The tail of an underwater crawler swivels on an upright stainless pin. It needs a sliding face above its bearing sleeve and another below.

- Pin: 29.95 mm across.
- Above: 3 mm between the tail's steel floor and a steel bracket plate. A welded-in sleeve fills a 40.3 mm hole in that plate, its end 0.5 mm below the surface.
- Below: 3.3 mm between the sleeve's lower end, 46 mm across with a 34 mm bore, and a circlip on the pin.
- The same part should serve both places.
- Load: 470 N downward on the upper one.
- Motion: 25 degrees each way, slow, in silty water with some grease.
- 120 a year.

Steel on steel would rust and gall in silty water, so the washer is phosphor bronze. It is a plain ring turned from bar.

The upper place decides the outside diameter. The sleeve's end lies below the bracket's surface, so the washer has to bear on the plate outside the 40.3 mm hole. At 53 mm it overlaps that plate by about 6 mm all round, some 930 mm², and the 470 N press with 0.5 MPa on average.

The bore is 30.5 mm, loose on the pin, because the washer carries no side load. A thickness of 3 mm fills the upper gap and leaves 0.3 mm of play in the lower one, so the swivel doesn't bind. Below, the same ring covers the whole end of the sleeve.

The part in build123d (millimetres):

```python
"""Thrust washer."""

import functools
from itertools import pairwise
from build123d import *

WASHER_T = 3
TAIL_BUSH = (30, 34, 20)


def outline(*corners):
    """A polygon; a corner's third number is its radius."""
    if sum(a[0] * b[1] - a[1] * b[0] for a, b in pairwise([*corners, corners[0]])) < 0:
        corners = corners[::-1]
    with BuildSketch() as shape:
        Polygon(*[c[:2] for c in corners], align=None)
        for x, y, *radius in corners:
            if radius:
                fillet(shape.vertices().sort_by_distance((x, y, 0))[0], radius[0])
    return shape.sketch


def turned(outside, bore=()):
    """The half section of a round piece along z, from (diameter, z) points that rise along its outside and its bore."""
    inside = [(d / 2, z) for d, z in reversed(bore)] or [(0, outside[-1][1]), (0, outside[0][1])]
    return Plane.XZ * outline(*[(d / 2, z) for d, z in outside], *inside)


THRUST_WASHER_LINES = [(53, 0), (53, WASHER_T)], [(TAIL_BUSH[0] + 0.5, z) for z in (0, WASHER_T)]


@functools.cache
def make_thrust_washer():
    with BuildPart() as washer:
        revolve(turned(*THRUST_WASHER_LINES), Axis.Z)
    return washer.part


result = make_thrust_washer()
```
